Two gears of a steering servo share one fixed axle, and this is it. Positions run upwards in millimetres from the lower face of the bush that holds it.

- Lower bush: 1.76 bore, z0 to 1.6. The axle must stay put in it.
- Upper bush: 1.8 bore, z12.6 to 14.2, in a cover that is lowered over the axle by hand.
- Gears: both bored 1.8, at z1.65 to 4.85 and z4.9 to 12.5. They turn at up to 2,770 and 151 rpm, in grease.

When a wheel of the car hits a rock, the upper gear pushes sideways with 272 N between z5.0 and 9.8, and with up to 108 N between z10.2 and 12.4. The axle may not bend for good, since the gears would then bind.

One goes into each servo, 100,000 a year.

Bending decides the material. The gears' bores fix the thickness, and over an 11 mm span the knock gives an estimated 1,000 MPa. Soft steel would stay bent, so I use 100Cr6 hardened to 60 HRC, which also resists wear under the gears.

The pin is a plain cylinder of 1.785 mm. That one diameter does three jobs: it presses into the 1.76 mm bush with 0.025 mm of interference, and it leaves 0.015 mm of play in the gears and in the upper bush. With no steps it can be ground centreless from end to end.

It is 14.0 mm long. It starts flush with the lower bush and ends 0.2 mm short of the upper bush's far face, so it cannot push the cover up. Both ends have 0.15 mm chamfers, formed in one blow when the wire is cut. They start the press and guide the cover on.

The model, in CadQuery:

```python
"""Centre pin."""

import cadquery as cq

lead_in = 0.3
pin_bore = 1.8
pin_play = 0.015
centre_pin_l = 14.0

result = (
    cq.Workplane("XY")
    .circle((pin_bore - pin_play) / 2)
    .extrude(centre_pin_l)
    .faces("<Z or >Z")
    .edges()
    .chamfer(lead_in / 2)
)
```
